An operator hangs a robot's teach pendant up and takes it down with one hand, many times a day, and it needs a holder on the machine's column. The pendant's grip is 82 mm wide and 46 thick; above it, a ledge steps out 5 mm on each side, and below the ledge the middle 43 mm of the front is covered with keys that must not be touched. The column offers a flat upright face with two M3 threads, 12 mm apart one above the other, and a careless hand may press the hanging pendant down with 50 N. We build 300 robots a year.

The pendant already has ledges, so the holder only needs a rim for them to rest on. I fold a strip of 3 mm DC01, 23 mm high, into an open frame: a back, two arms and two short lips in front.

Inside, it is 84 mm wide for the 82 mm grip, and both ledges still cover nearly the full 3 mm of the arms' edges if the pendant sits to one side. It is 54 mm deep for the 46 mm body, so the screw heads clear the back and the pendant drops in without aiming. The lips leave 60 mm open between them, which keeps them off the 43 mm of keys.

A 50 N push acts about 30 mm from the column, 1.5 N m. With the lower edge as the heel, 17.5 mm below the upper screw, that screw feels about 86 N, little for an M3.

CAD program (build123d, mm):

```python
"""Holster."""

from functools import cache
from build123d import *

CLEARANCE = {3: 3.4, 4: 4.5, 5: 5.5, 6: 6.6, 8: 9, 10: 11}
UP, DOWN, RIGHT, LEFT, BACK, FRONT = (0, 0, 1), (0, 0, -1), (1, 0, 0), (-1, 0, 0), (0, 1, 0), (0, -1, 0)


def grid(xs, ys):
    return [(x, y) for x in xs for y in ys]


def pair(size, middle=0):
    return middle + size, middle - size


HOLSTER_H = 23
HOLSTER_OUT = 60
HOLSTER_HALF = 42
HOLSTER_T = 3
HOLSTER_SCREW_ZS = pair(6)


def facing(way, point=(0, 0, 0)):
    """A place whose z points the given way."""
    turn = {UP: (0, 0, 0), DOWN: (180, 0, 0), RIGHT: (0, 90, 0), LEFT: (0, -90, 0), BACK: (-90, 0, 0), FRONT: (90, 0, 0)}[way]
    return Pos(*point) * Rot(*turn)


def on(way, level, points):
    """Places on the face that looks the given way at that level; the points give the two other coordinates."""
    k = [abs(v) for v in way].index(1)
    return [facing(way, (*p[:k], level, *p[k:])) for p in points]


def drill(places, d, depth):
    with Locations(*places):
        Cylinder(d / 2, depth, align=(Align.CENTER, Align.CENTER, Align.MAX), mode=Mode.SUBTRACT)


def outline(points):
    """A sketch through corners (a, b), or (a, b, radius) where a corner is rounded."""
    with BuildSketch() as sketch:
        corners = [p[:2] for p in points]
        if sum(a[0] * b[1] - a[1] * b[0] for a, b in zip(corners, corners[1:] + corners[:1])) < 0:
            corners.reverse()
        Polygon(*corners, align=None)
        for a, b, radius in (p for p in points if len(p) == 3):
            fillet(sketch.vertices().sort_by_distance((a, b, 0))[0], radius)
    return sketch.sketch


def folded(points, t, radius=None):
    """The section of a bent sheet that lies to the left of the line through the points."""
    radius, path = radius or t, [Vector(*p) for p in points]
    ways = [(b - a).normalized() for a, b in zip(path, path[1:])]
    lefts = [Vector(-w.Y, w.X) for w in ways]
    near, far = [points[0]], [tuple(path[0] + lefts[0] * t)[:2]]
    for k in range(1, len(points) - 1):
        outer = ways[k - 1].cross(ways[k]).Z > 0
        corner = path[k] + (lefts[k - 1] + lefts[k]) * (t / (1 + lefts[k - 1].dot(lefts[k])))
        near.append((*points[k], radius + t * outer))
        far.append((corner.X, corner.Y, radius + t * (not outer)))
    return outline(near + [points[-1], tuple(path[-1] + lefts[-1] * t)[:2]] + far[::-1])


def along(axis, sketch, ends, mode=Mode.ADD):
    """Extrudes a sketch, drawn in the two other coordinates, between two levels on an axis."""
    plane = {"x": Plane.YZ.offset(min(ends)), "y": Plane.XZ.offset(-max(ends)), "z": Plane.XY.offset(min(ends))}[axis]
    extrude(sketch.moved(plane.location), abs(ends[1] - ends[0]), dir=plane.z_dir, mode=mode)


@cache
def make_holster():
    half, t = HOLSTER_HALF + HOLSTER_T, HOLSTER_T
    with BuildPart() as holster:
        along("z", folded([(HOLSTER_OUT, half - 15), (HOLSTER_OUT, half), (0, half), (0, -half), (HOLSTER_OUT, -half), (HOLSTER_OUT, 15 - half)], t), pair(HOLSTER_H / 2))
        drill(on(LEFT, 0, grid((0,), HOLSTER_SCREW_ZS)), CLEARANCE[3], t)
    return holster.part


result = make_holster()
```
